- Ground contact of the single rear strut under a vertically landing drone.
- The strut is an upright round rod, 7 mm across, with a plain sawn end 6 mm above the ground.
- Hard landing, tail first: 60 N upward, with 30 N sideways as it skids.
- It must not dig into grass or catch on gravel, and must stay on when the aircraft is lifted.
- Sun, dew and dust.
- Nothing else is near it.
- One for each aircraft, 300 a year.

A bare 7 mm rod would press on the ground with 60/38 = 1.6 MPa and sink into turf. The foot widens this to 27 mm across. Its lower edge is rounded by 2.5 mm, so it slides over stones when it lands with some drift.

It is a plain turned shape, sintered in PA12. The nylon is tough enough for repeated knocks, and 300 small feet fit into the gaps of other powder builds without a tool.

A bore of 7.3 mm, 20 deep, takes the rod with room for glue. The depth is nearly three diameters, so a sideways push is carried by the walls and not by the glue at the rim. The rod stands on a solid floor of 6 mm.

Above the base the foot tapers from 26 to 11 mm at the top, 26 mm up. A 0.6 mm chamfer there leads the rod in and leaves 1.25 mm of wall at the rim.

CAD program (build123d, mm):

```python
"""Rear foot."""

from build123d import *

BOND = 0.3
STRUT_D = 7
FOOT_D, FOOT_H, FOOT_FLOOR = 26, 26, 6

bore = (STRUT_D + BOND) / 2
with BuildPart() as foot:
    with BuildSketch(Plane.XZ) as side:
        Polygon((0, 0), (FOOT_D / 2 + 1, 0), (FOOT_D / 2, 7), (STRUT_D / 2 + 2, FOOT_H), (bore + 0.6, FOOT_H), (bore, FOOT_H - 0.6), (bore, FOOT_FLOOR), (0, FOOT_FLOOR), align=None)
        fillet(side.vertices().filter_by(lambda v: v.X > FOOT_D / 3), 2.5)
    revolve()

result = foot.part
```
